- Protects a welding torch cable where it passes through a robot's roll gear. The passage must stay 50 mm clear.
- Datum: the joint between arm housing and gear output, x = 0, x towards the torch.
- Housing: recess Ø64, 3.1 mm deep behind the joint. The gear output, 55 mm bore, closes it.
- The gear's input, also 55 mm bore, spins at up to 2,150 rpm from x = 34 to 64.
- An open belt pocket follows, up to x = 76. Then comes a 55 mm bore in the wrist, to x = 99, turning ±165°.
- The cable slides and twists; there may be some grease and belt dust.
- 800 a year.

Only 2.5 mm of radius lies between the torch passage and the gear. A tube with a 50 mm bore and 54 mm outside uses 2 mm of it and leaves 0.5 mm to the spinning input. Acetal lets the cable slide, and should the tube touch, it rubs without scoring the steel. It is turned from tube.

No screw fits here. A rim 63.8 mm across and 3 mm thick drops into the housing's recess, and the gear then traps it with 0.1 mm of play. Over the tube's length that play lets it lean only about 0.13 mm, well inside the gap.

The tube is 84 mm long beyond the rim. It bridges the belt pocket and enters the wrist's bore by 8 mm, so the cable never meets the belt or an open edge. Both mouths are chamfered.

CAD program (CadQuery, mm):

```python
"""Torch liner. Its axis is z, which is the brief's x: z = 0 at the joint, z towards the torch."""

import cadquery as cq

FOREARM = 840  # A3 to A5, along the roll axis
TORCH_BORE = 50
LEAD = 0.5  # lead-in chamfer of seats and spigots

A4_HEIGHT = 54
ROOT_X = -388
SPIGOT_X = FOREARM + ROOT_X - A4_HEIGHT
LINER_D, LINER_RIM, LINER_RIM_T = 54, 64, 3  # the A4 guide tube

LINER_LENGTH = FOREARM - 358 - SPIGOT_X


def liner_profile():
    rim, r, bore = LINER_RIM / 2 - 0.1, LINER_D / 2, TORCH_BORE / 2
    return [
        (rim, -LINER_RIM_T),
        (rim, 0),
        (r, 0),
        (r, LINER_LENGTH - LEAD),
        (r - LEAD, LINER_LENGTH),
        (bore + LEAD, LINER_LENGTH),
        (bore, LINER_LENGTH - LEAD),
        (bore, -LINER_RIM_T + LEAD),
        (bore + LEAD, -LINER_RIM_T),
    ]


liner = cq.Workplane("XZ").polyline(liner_profile()).close().revolve(360, (0, 0, 0), (0, 1, 0))

result = liner
```
